The forearm of a child's powered prosthetic arm is an open half-shell. This part closes it and carries the controls. Datum: wrist centre, z up the arm, x toward the shell.

- Shell: a cone of radius 21.5 mm at z 0 and 24 mm at z 142, open from z 0 to 132, with its edge at x 0. Its inner parts stay 2.4 mm inside the cone, but for two pads at z 112 to 127, which reach x -5 and y ±21.5.
- Screws arrive from the shell's back: M2 at y ±19, z 119.5; M2.5 at y ±17, z 10. Round the M2.5 screws the shell's inner parts end at x -2.5, and leave a relief 8.4 mm wide for a boss.
- Actuators inside reach x -20, between y -10 and 16, z 20 and 62, with corners rounded by 4 mm. A screw head at y 0, z 57 reaches x -21.
- Above them, from z 62 to 130, stands the main board, 34 mm wide, and 29 mm from z 114.5 up. Its parts reach x -13 between y -14 and 12, and its leads x -18 between y -11 and 11, from z 72 up.
- Carry a 22 x 35 mm sensor board with an upward 3.5 mm jack, a slide switch (3 mm knob, 6 mm high) and a 3 mm lamp.
- The jack's plug must draw out past a socket that flares from z 142.
- Nothing beyond 36 mm from the axis.
- Knocks and sweat; 20 a year.

Twenty a year, with posts, bosses and a bulged form, points to printing in ABS. It stands on its upper end, with supports.

The wall follows the shell's cone at 2.2 mm, which leaves 0.2 mm to the shell's inner parts; reliefs clear the two pads. The actuators don't fit under a plain cone, so from z 17 to 117 the cover swells to about 25 mm from the axis.

Board, switch and lamp need more depth, but only in the middle. A pod 28 mm wide rises there to 31.4 mm, with a 1.6 mm wall, and ramps down toward the wrist so that a sleeve slides over it. The jack leans out 4 degrees, which takes its plug past the socket's flare. The plug's hole reaches x -29.3 at the pod's upper edge, z 117, so the pod is 30.9 mm deep there, which leaves 1.6 mm of wall outside the hole. A depth of 29.8 mm would leave only 0.5 mm, which a tug or knock on the plug can break. The switch sits in a well, with its knob 0.3 mm under the pod's face, so that a knock doesn't move it.

The M2 screws end in heat-set inserts and the M2.5 screws in nuts in hexagonal pockets, so the cover can be opened often.

The part in FreeCAD (millimetres):

```python
"""Forearm cover."""

import math

import FreeCAD as App
import Part
from FreeCAD import Vector

PLAY = 0.2  # between printed pieces
SEAM = 0.3  # round the covers
FAR = 60  # a cut that runs right through
WRIST_R, NECK_R = 21.5, 24
FOREARM_L, COVER_L = 142, 132
WALL = 2.2
SWELL_FROM, SWELL_TO = 17, 117  # the fuller part of the cover
SWELL_DEPTHS = (25.7, 24.4)
SWELL_R = 17.5
POD_W, POD_R, POD_WALL = 28, 9, 1.6
POD_ROWS = ((25, 24.5), (46, 31.4), (113, 30.6), (SWELL_TO, 30.9))  # height, depth; the last keeps a full wall outside the plug's hole
RAIL_X, RAIL_Y = -5, 17.3  # the shell's edges reach on inside the cover: they bear its bending, and lap the seams
UPPER_SCREWS = [(side * 19, 119.5) for side in (-1, 1)]  # y, z
LOWER_SCREWS = [(side * 17, 10) for side in (-1, 1)]
LOWER_RECESS_D = 5.6
NUT_SEAT = 6
SCREW_BOSS_D, UPPER_BOSS_D, LOWER_BOSS_X = 8, 6.4, -2.5
RAIL_PAD_Y, RAIL_PAD_L = 21.5, 15  # the rails widen round the upper screws, into a relief of the cover
RECESS_LIP = 7.5  # beyond it a recess runs out sideways, and leaves no feather edge
KIT_L = 35
KIT_HOLES = [(side * 7, 12) for side in (-1, 1)]
JACK_H = 5
PLUG_D = 5
COLLAR_L = 2
JACK_X, JACK_Z, JACK_LEAN = -26.4, 114.5, 4  # the plug leans out, and is drawn past the socket's flare
POD_JACK = App.Placement(Vector(JACK_X, 0, JACK_Z), App.Rotation(Vector(0, 1, 0), -JACK_LEAN))
SWITCH_X = -24.8
SWITCH_Z = 67
SWITCH_THROW = 3
SWITCH_PITCH = 15
KNOB = 3
WELL_FLOOR, WELL_W, WELL_L = -29, 10, 7  # the knob ends 0.3 under the pod's face
LAMP_X, LAMP_Z = -28, 58.5
TIE = App.Placement(Vector(-15.4, -12.8, 77), App.Rotation(Vector(0, 0, 1), 221))  # where the cover's wires are tied down; x looks at the wall
TIE_W, TIE_T, BUNDLE_D, LUG_L, LUG_BAR = 2.5, 0.9, 3, 8, 1.8


def forearm_r(z):
    return WRIST_R + (NECK_R - WRIST_R) * z / FOREARM_L


def block(xs, ys, zs, frame=App.Placement()):
    """A box between two values on each axis."""
    size = [abs(b - a) for a, b in (xs, ys, zs)]
    box = Part.makeBox(*size, Vector(min(xs), min(ys), min(zs)))
    return box.transformed(frame.toMatrix())


def rounds(d, xs, places, frame=App.Placement()):
    """Bosses or holes along x, at each y, z."""
    return [
        Part.makeCylinder(d / 2, abs(xs[1] - xs[0]), Vector(min(xs), y, z), Vector(1, 0, 0)).transformed(frame.toMatrix())
        for y, z in places
    ]


def taper(inset, z0, z1):
    """The forearm's cone, or a smaller one inside it."""
    return Part.makeCone(forearm_r(z0) - inset, forearm_r(z1) - inset, z1 - z0, Vector(0, 0, z0))


def both(size):
    return -size / 2, size / 2


def run_outs(screws, d, x):
    """The cover screws' recesses, from x outward."""
    r = d / 2
    slots = []
    for y, z in screws:
        a, b = sorted((y, 1.08 * y))
        outline = [
            Part.Arc(Vector(x, a, z + r), Vector(x, a - r, z), Vector(x, a, z - r)),
            Part.LineSegment(Vector(x, a, z - r), Vector(x, b, z - r)),
            Part.Arc(Vector(x, b, z - r), Vector(x, b + r, z), Vector(x, b, z + r)),
            Part.LineSegment(Vector(x, b, z + r), Vector(x, a, z + r)),
        ]
        wire = Part.Wire([curve.toShape() for curve in outline])
        slots.append(Part.Face(wire).extrude(Vector(-FAR, 0, 0)))
    return slots


def nut_pocket(y, z, flat_r):
    """A hexagon with corners up and down, from the nut's seat outward."""
    r = flat_r / math.cos(math.radians(30))
    angles = [math.radians(30 + 60 * n) for n in range(6)]
    points = [Vector(-NUT_SEAT, y + r * math.cos(a), z + r * math.sin(a)) for a in angles]
    return Part.Face(Part.makePolygon(points + points[:1])).extrude(Vector(-FAR, 0, 0))


def rail_pads(play=0):
    """Round the upper cover screws, or their room in the cover."""
    return [
        block((RAIL_X - play, 0), (side * RAIL_Y, side * (RAIL_PAD_Y + play)), [z + end for end in both(RAIL_PAD_L + 2 * play)])
        for side, (_, z) in zip((-1, 1), UPPER_SCREWS)
    ]


def slab(z, depth, width, r):
    """A section of the cover's fuller part or of its pod."""
    x, y = depth - r, width / 2 - r
    centres = [(x, y), (-x, y), (-x, -y), (x, -y)]
    arcs = [
        Part.makeCircle(r, Vector(cx, cy, z), Vector(0, 0, 1), 90 * n, 90 * n + 90)
        for n, (cx, cy) in enumerate(centres)
    ]
    edges = []
    for arc, following in zip(arcs, arcs[1:] + arcs[:1]):
        edges += [arc, Part.makeLine(arc.Vertexes[-1].Point, following.Vertexes[0].Point)]
    return Part.Wire(edges)


def loft(sections):
    return Part.makeLoft(sections, True, True)


def swell(inset):
    def buried(z):
        r = forearm_r(z) - inset - 0.4
        return slab(z, r, 2 * r, r - 0.4)

    full = [slab(z, depth - inset, 2 * (forearm_r(z) + SEAM - inset), SWELL_R - inset) for z, depth in zip((SWELL_FROM + inset, SWELL_TO - inset), SWELL_DEPTHS)]
    return [buried(SWELL_FROM + inset - 5), *full, buried(SWELL_TO - inset + 2)]


ends = (PLAY, COVER_L - PLAY)
pod_inside = (*POD_ROWS[:-1], (SWELL_TO - COLLAR_L, POD_ROWS[-2][1]))
kit_posts = [(x, y - KIT_L / 2) for x, y in KIT_HOLES]
switch_posts = [(y, SWITCH_Z) for y in both(SWITCH_PITCH)]
pod_wall = -POD_ROWS[-2][1] + POD_WALL - 0.3

bosses = rounds(UPPER_BOSS_D, (-NECK_R, RAIL_X), UPPER_SCREWS)
bosses += rounds(SCREW_BOSS_D, (-NECK_R, LOWER_BOSS_X), LOWER_SCREWS)
fittings = [boss.common(taper(WALL / 2, *ends)) for boss in bosses]

# for the conditioning board and the switch; their whole foot stands in the pod's wall
posts = rounds(5.6, (-FAR, JACK_H / 2), kit_posts, POD_JACK)
posts += rounds(5.6, (-FAR, SWITCH_X), switch_posts)
pod_middle = loft([slab(z, depth - POD_WALL / 2, POD_W - POD_WALL, POD_R - POD_WALL / 2) for z, depth in POD_ROWS])
posts = [post.common(pod_middle) for post in posts]

cover = taper(0, *ends)
cover = cover.fuse(loft(swell(0)))
cover = cover.fuse(loft([slab(z, depth, POD_W, POD_R) for z, depth in POD_ROWS]))
cover = cover.cut(taper(WALL, *ends))
cover = cover.cut(loft(swell(WALL)))
cover = cover.cut(loft([slab(z, depth - POD_WALL, POD_W - 2 * POD_WALL, POD_R - POD_WALL) for z, depth in pod_inside]))
cover = cover.cut(block((-SEAM, FAR), both(FAR), (0, COVER_L)))
cover = cover.cut(rail_pads(PLAY))
cover = cover.fuse(fittings + posts)
cover = cover.cut(rounds(3, (RAIL_X - 4, RAIL_X), UPPER_SCREWS))
cover = cover.cut(rounds(2.9, (-NUT_SEAT, 0), LOWER_SCREWS))
cover = cover.cut([nut_pocket(y, z, 2.5 + PLAY / 2) for y, z in LOWER_SCREWS])
cover = cover.cut(run_outs(LOWER_SCREWS, LOWER_RECESS_D, -RECESS_LIP))
# the electrode cable's plug
cover = cover.cut(Part.makeCylinder(PLUG_D / 2 + PLAY, 3 * COLLAR_L).transformed(POD_JACK.toMatrix()))

# holes and openings for the conditioning board, the switch in its well and the lamp
cover = cover.cut(rounds(3, (JACK_H / 2 - 4, JACK_H / 2), kit_posts, POD_JACK))
cover = cover.fuse(block((pod_wall - 0.8, SWITCH_X), both(WELL_W + POD_WALL), (SWITCH_Z - WELL_L / 2 - POD_WALL, SWITCH_Z + WELL_L / 2 + POD_WALL)))  # the switch's face shuts its slot
cover = cover.cut(rounds(3, (SWITCH_X - 4, SWITCH_X), switch_posts))
well = block((-FAR, WELL_FLOOR), both(WELL_W), (SWITCH_Z - WELL_L / 2, SWITCH_Z + WELL_L / 2))
well = well.makeFillet(2, [e for e in well.Edges if e.BoundBox.XLength > 20])
cover = cover.cut(well)
cover = cover.cut(block((-FAR, SWITCH_X), both(KNOB + SWITCH_THROW + 4 * PLAY), (SWITCH_Z - KNOB / 2 - SEAM, SWITCH_Z + KNOB / 2 + SEAM)))
cover = cover.fuse(block((pod_wall - 0.8, LAMP_X), both(6), (LAMP_Z - 3, SWITCH_Z - WELL_L / 2 - POD_WALL / 2)))
cover = cover.cut(rounds(3.1, (-FAR, LAMP_X), [(0, LAMP_Z)]))

# a bridge for the tie that takes the pull off the solder lugs
bar = BUNDLE_D / 2 + LUG_BAR
cover = cover.fuse(block((BUNDLE_D / 2, bar + WALL), both(BUNDLE_D), both(LUG_L), TIE))
cover = cover.cut(block((bar, bar + TIE_T + 2 * PLAY), both(2 * BUNDLE_D), both(TIE_W + 2 * SEAM), TIE))

result = cover.removeSplitter()
Part.show(result)
```
